Two of these, facing each other, hold a vertical actuator above a turntable disc. Yearly need: two.

Datum: the disc's top (z = 0) and the side face of the actuator (x = 0, outward positive). The face of its bearing housing runs from z = 55 to 109. It has M6 threads at y = 0, z = 62 and 80, 13.5 deep, and two 6 mm locating holes at y = ±16, z = 71. A plastic cover lies on the actuator and stands out to x = 6. It leaves the bracket a window 46.5 wide, centred on y = 0, up to z = 88.25, with upper corners of radius 7.25. Below z = 55.75 the cover still stands out to x = 2.25 there. The disc has M5 threads at x = 15, y = ±12, and a locating hole or slot for a 6 mm pin at x = 15, y = 0.

The actuator pushes up with 1,500 N at its peak. At the same time 265 N acts on its load fore-aft (along y), 305 mm above the disc. I don't want to rely on friction to hold it in line.

At the locating holes the side force has a moment of 265 x 0.234 = 62 N m, 31 on each bracket. Over 32 mm that is 970 N on a pin; with its share of the thrust it comes to about 1.4 kN. Pins in holes reamed 5.98, 6 deep, bear with about 42 MPa in 6061, without any help from friction.

The bracket is an L milled from solid, 46 wide and 88 tall, with a foot 8 thick. A pad from z = 56 up touches the housing. Below it the back is cut away by 2.5, which clears the cover. There the wall is 7.5 thick: 750 N, 6 mm off its middle, bends it with 11 MPa.

Two M6 heads are sunk 6 deep and leave 4 mm under them, so 16 mm screws enter the housing by 12. The foot has two M5 holes and a reamed hole for the pin that sets it on the disc.

The part in CadQuery (millimetres):

```python
"""Lift bracket. Stands on the disc, with its pad on the actuator's bearing housing at x = 0; a dowel and a diamond pin there take thrust and moment."""

import cadquery as cq

CLEAR = {3: 3.4, 4: 4.5, 5: 5.5, 6: 6.6, 8: 9, 10: 10.5}
CBORE = {3: 6.5, 4: 8, 5: 9.5, 6: 11, 8: 15}
DOWEL_D = 6
LEAD = 0.5  # lead-in chamfer of every fit
REAM_STOCK, REAM_RUNOUT = 0.2, 1  # the drill is smaller than the reamer and goes deeper
PIN_SEAT = DOWEL_D - 0.02  # reamed undersize (P7) for the press fit of an m6 pin
ACT_HOUSING = 106
ACT_L = 160
ACT_SIDE_HOLES = (-81, -99)
ACT_SIDE_DOWELS = [(y, sum(ACT_SIDE_HOLES) / 2) for y in (-16, 16)]  # and two holes 6 H7
LID_GAP = 1  # the actuator hangs between its brackets, with the encoder's lid clear of the disc
LIFT_H = LID_GAP + ACT_L
EAR_T, EAR_W, EAR_H, EAR_FOOT, EAR_FOOT_T, EAR_CORNER = 10, 46, 88, 21, 8, 7
PAD_LOW, PAD_RISE = LIFT_H - ACT_HOUSING + 1, 2.5  # the bracket's pad bears on the housing through the window of the plastic cover
EAR_HOLES_X, EAR_CBORE, EAR_DOWEL_DEEP = 15, 6, 6
EAR_SCREWS = [(EAR_HOLES_X, y) for y in (-12, 12)]


bracket = (
    cq.Workplane("XZ")
    .polyline([(PAD_RISE, 0), (EAR_FOOT, 0), (EAR_FOOT, EAR_FOOT_T), (EAR_T, EAR_FOOT_T), (EAR_T, EAR_H), (0, EAR_H), (0, PAD_LOW), (PAD_RISE, PAD_LOW)])
    .close()
    .extrude(EAR_W / 2, both=True)
)
bracket = bracket.edges("|Z and >X").chamfer(EAR_CORNER)
bracket = bracket.edges("|X and >Z").fillet(EAR_CORNER)
bracket = (
    bracket.copyWorkplane(cq.Workplane("YZ", origin=(EAR_T, 0, 0)))
    .pushPoints([(0, LIFT_H + z) for z in ACT_SIDE_HOLES])
    .cboreHole(CLEAR[6], CBORE[6], EAR_CBORE, depth=EAR_T)
)
dowels = [(LIFT_H + z, y) for y, z in ACT_SIDE_DOWELS]
bracket = (
    bracket.copyWorkplane(cq.Workplane("ZY"))
    .pushPoints(dowels)
    .cskHole(PIN_SEAT, PIN_SEAT + 2 * LEAD, 90, depth=EAR_DOWEL_DEEP)
    .pushPoints(dowels)
    .hole(DOWEL_D - REAM_STOCK, depth=EAR_DOWEL_DEEP + REAM_RUNOUT)
)
bracket = (
    bracket.copyWorkplane(cq.Workplane("XY", origin=(0, 0, EAR_FOOT_T)))
    .pushPoints(EAR_SCREWS)
    .hole(CLEAR[5], depth=EAR_FOOT_T)
)
bracket = (
    bracket.copyWorkplane(cq.Workplane("YX"))
    .pushPoints([(0, EAR_HOLES_X)])
    .cskHole(PIN_SEAT, PIN_SEAT + 2 * LEAD, 90, depth=EAR_FOOT_T)
)

result = bracket
```
